Needed: the driven half of a slipping clutch in a walking toy, which also drives the toy's timing wheel.
- It is fixed on a knurled step of the steel main shaft, 3.2 mm across the knurl, that reaches 5 mm down from the clutch face.
- The timing wheel has 32 teeth, module 0.8, 20 degrees, profile shift -0.4. It lies 1.7 to 5 mm below the clutch face on a centre 16 mm away, and its rim reaches to 2.7 mm from the shaft's axis.
- The driving wheel sits above on the same shaft. A spring presses it down with 14 N. Its face, 11 mm across, will be notched to match this part.
- The clutch must carry 0.06 N m in normal running, and slip near 0.11 N m in both directions.
- The driving wheel is acetal, greased lightly: take friction as 0.3.
- 100,000 a year.

The slip torque decides the clutch's form. Six teeth with 45-degree flanks at a mean radius of 4.15 mm slip at 14 × 4.15 × 1.3/0.7 = 108 N mm, the same both ways. They stand 0.7 mm high on a disc of 11 mm, 1.2 mm thick, which leaves 0.5 mm over the timing wheel.

The centre distance leaves 8 teeth for the pinion. So few would be undercut and thin at the root, so they are shifted out by 0.4 of the module. That puts the root at a radius of 2.52 mm and leaves 0.96 mm of wall over the bore; unshifted it would be 0.64. The tips are cut back to a radius of 4.1 mm, because the shifted teeth grow narrow there.

It is one acetal moulding, so clutch and gear cannot turn against each other. The bore is 0.08 mm under the shaft's size and is pressed on.

The model, in FreeCAD:

```python
"""Drive pinion. From its clutch face."""

import math

import FreeCAD as App
import Part
from FreeCAD import Vector


def polar(r, angle):
    return r * math.cos(math.radians(angle)), r * math.sin(math.radians(angle))


RIB = 1.2
GRIP = 0.08
MAIN_SHAFT_D = (4, 3.2, 2.8, 2.5)
COARSE = 0.8
POST_TEETH = 8
COARSE_SHIFT = 0.4
BACKLASH = 0.12
POST_TIP = 4.1
DRIVE_Z = 12.6
CLUTCH_Z = 17.6
CLUTCH_D = 11
CLUTCH_TEETH = 6
UP = Vector(0, 0, 1)


def teeth(level, module, count, shift, tip):
    """The sketch of involute teeth of 20 degrees, one of them centred on x."""
    pitch, pressure = module * count / 2, math.radians(20)
    base, root = pitch * math.cos(pressure), pitch - module * (1.25 - shift)
    low = max(base, root)

    def involute(r):
        angle = math.acos(min(base / r, 1))
        return math.tan(angle) - angle

    def at(r, angle, flank=0):
        half = (math.pi / 2 + 2 * shift * math.tan(pressure) - BACKLASH / 2 / module) / count + involute(pitch) - involute(r)
        return Vector(*polar(r, angle + flank * math.degrees(half)), level)

    def line(a, b):
        return Part.LineSegment(a, b).toShape()

    def arc(a, b, c):
        return Part.Arc(a, b, c).toShape()

    edges = []
    for k in range(count):
        this, following = 360 / count * k, 360 / count * (k + 1)
        if low > root:
            edges.append(line(at(root, this, -1), at(low, this, -1)))
        edges.append(arc(*(at(r, this, -1) for r in (low, (low + tip) / 2, tip))))
        edges.append(line(at(tip, this, -1), at(tip, this, 1)))
        edges.append(arc(*(at(r, this, 1) for r in (tip, (low + tip) / 2, low))))
        if low > root:
            edges.append(line(at(low, this, 1), at(root, this, 1)))
        edges.append(arc(at(root, this, 1), at(root, (this + following) / 2), at(root, following, -1)))
    return Part.Face(Part.Wire(edges))


def bore(d, a, b):
    """A hole from a to b, with a lead-in at a."""
    way = math.copysign(1, b - a)
    profile = [(0, a - way), (d / 2 + 0.25, a - way), (d / 2 + 0.25, a), (d / 2, a + way * 0.3), (d / 2, b), (0, b)]
    points = [Vector(r, 0, z) for r, z in profile]
    return Part.Face(Part.makePolygon(points + points[:1])).revolve(Vector(0, 0, 0), UP, 360)


def clutch_tooth():
    points = [Vector(3.2, y, z) for y, z in [(1.1, -0.2), (0.2, 0.7), (-0.2, 0.7), (-1.1, -0.2)]]
    return Part.Face(Part.makePolygon(points + points[:1])).extrude(Vector(CLUTCH_D / 2 - 0.4 - 3.2, 0, 0))


pinion = Part.makeCylinder(CLUTCH_D / 2, RIB, Vector(0, 0, -RIB))
gear = teeth(DRIVE_Z - CLUTCH_Z, COARSE, POST_TEETH, COARSE_SHIFT, POST_TIP).extrude(UP * (CLUTCH_Z - RIB - DRIVE_Z))
clutch = [clutch_tooth().rotated(Vector(0, 0, 0), UP, 360 / CLUTCH_TEETH * k) for k in range(CLUTCH_TEETH)]
pinion = pinion.multiFuse([gear] + clutch).removeSplitter()
pinion = pinion.cut(bore(MAIN_SHAFT_D[1] - GRIP, 0, -8))

result = pinion
Part.show(result)
```
